Please design the right-hand side plate of a bench robot's upper arm. It joins shoulder and elbow and, with its partner, boxes in the rods. Datum: shoulder axis, u toward the elbow, v to the rear.

- Shoulder: flanged ball bearing, 21 mm outside, 4 mm wide with a 0.8 mm flange, entering from outside.
- Elbow at u 135: bearing housing 37 mm across, with a 22 mm spigot 2.5 mm long and three M4 screws on a 29 mm circle, the first at u 149.5.
- Cross posts for M3 screws at u 29.5 and 112, v 2.5.
- Rear cover: M3 screws at u 27 and 102, v 41.
- The rods between the sides reach v 39.
- At the shoulder, nothing may extend below u −7 behind v 20.

Worst load: 165 N along the arm at the elbow, when a drive stalls. The arm's weight counts. 600 a year.

Everything attaches square to one plane, so this is a flat plate: 6061-T6, laser-cut, with seats reamed and holes tapped in one jig, which holds the 135 mm between the axes.

Thickness follows from the joints, not from bending. 3 mm gives the M4 screws four turns, takes the whole 2.5 mm spigot and nearly all of the bearing's 3.2 mm body. The bearing's seat is 0.01 mm under size for a light press.

The outline has a 15 mm radius round the shoulder and 21 mm round the elbow, 2.5 mm beyond the housing. Between them it runs back to v 45.5, which covers the rods and carries the cover's threads.

A 60 × 17.5 mm window saves weight. The section left there is 32 × 3 mm. With 165 N acting off its centre, the stress stays under 7 MPa.

The model, in CadQuery:

```python
"""Right upper side."""

import math
import cadquery as cq


def polar(r, angle, about=(0, 0)):
    return (about[0] + r * math.cos(math.radians(angle)), about[1] + r * math.sin(math.radians(angle)))


def ring(pcd, count, start=0, about=(0, 0)):
    return [polar(pcd / 2, start + 360 * k / count, about) for k in range(count)]


def turned_by(spot, angle):
    return polar(math.hypot(*spot), math.degrees(math.atan2(spot[1], spot[0])) + angle)


UPPER_L = 135
UPPER_RANGE = (100, 0)  # the arm's travel, in degrees above the horizontal; at 100 the partner, which has this same outline, stops against a fixed spacer at ANCHOR_SCREWS[0]
LINK_T = 3
M1_6 = 1.6
M2 = 2
M3 = 3
M4 = 4
CLEAR = {M1_6: 2, M2: 2.4, M3: 3.4, M4: 4.5}
LEAD = 0.3  # lead-in chamfer
SEAT = 0.01  # a bearing's seat is reamed this much under (N7), as more would close the raceway; each ring goes in with retaining compound, up to its flange or a lip
IDLE_BEARING = (15, 21, 4, 23, 0.8)  # F6702ZZ
ANCHOR_SCREWS = [(-25.5, -11.5), (-25.5, -23.5)]
ANCHOR_SPACER_D = 7
HEEL = turned_by(ANCHOR_SCREWS[0], -UPPER_RANGE[0])[0] + ANCHOR_SPACER_D / 2
UPPER_OUTLINE = [(0, -4, 0), (UPPER_L, -4, 0), (UPPER_L, 20, 0), (131, 34, 6), (126.5, 42, 3), (122, 45.5, 3), (HEEL, 45.5, 5), (HEEL, 0, 0)]
UPPER_FOOT_R, UPPER_HEAD_R = 15, 21
UPPER_WINDOW, UPPER_WINDOW_SIZE, UPPER_WINDOW_R = (72, 13.25), (60, 17.5), 3.5
UPPER_POSTS = [(29.5, 2.5), (112, 2.5)]
UPPER_COVER_SCREWS = [(27, 41), (102, 41)]
HOUSING_PILOT_D = 22
HOUSING_PCD = 29


def rounded(corners, thickness):
    """A plate through (x, y, radius) corners."""
    plate = cq.Workplane("XY").polyline([c[:2] for c in corners]).close().extrude(thickness)
    for x, y, r in corners:
        if r:
            plate = plate.edges(cq.selectors.NearestToPointSelector((x, y, thickness / 2))).fillet(r)
    return plate


ELBOW_SPOT = (UPPER_L, 0)
HOUSING_TAPS = ring(HOUSING_PCD, 3, 0, ELBOW_SPOT)


def is_kink(edge):
    """Whether an upright edge is a sharp corner where the foot or the head meets the plate."""
    c = edge.Center()
    on_foot = abs(math.hypot(c.x, c.y) - UPPER_FOOT_R) < 1e-3
    on_head = abs(math.hypot(c.x - UPPER_L, c.y) - UPPER_HEAD_R) < 1e-3
    return c.x < UPPER_L and (on_foot or on_head)


window = (
    cq.Workplane("XY", origin=(*UPPER_WINDOW, 0))
    .rect(*UPPER_WINDOW_SIZE)
    .extrude(LINK_T)
    .edges("|Z")
    .fillet(UPPER_WINDOW_R)
)

side = (
    rounded(UPPER_OUTLINE, LINK_T)
    .union(cq.Workplane("XY").circle(UPPER_FOOT_R).extrude(LINK_T))
    .union(cq.Workplane("XY").center(*ELBOW_SPOT).circle(UPPER_HEAD_R).extrude(LINK_T))
    .edges("|Z")
    .filter(is_kink)
    .fillet(3)
    .cut(window)
)

# Reamed bores with a lead-in on the top face, then the screw holes
side = (
    side.faces(">Z")
    .workplane(origin=(0, 0, 0))
    .pushPoints([(0, 0)])
    .cskHole(IDLE_BEARING[1] - SEAT, IDLE_BEARING[1] - SEAT + 2 * LEAD, 90)
    .pushPoints([ELBOW_SPOT])
    .cskHole(HOUSING_PILOT_D, HOUSING_PILOT_D + 2 * LEAD, 90)
    .pushPoints(UPPER_POSTS)
    .hole(CLEAR[M3])
    .pushPoints(UPPER_COVER_SCREWS)
    .hole(M3)
    .pushPoints(HOUSING_TAPS)
    .hole(M4)
)

result = side
```
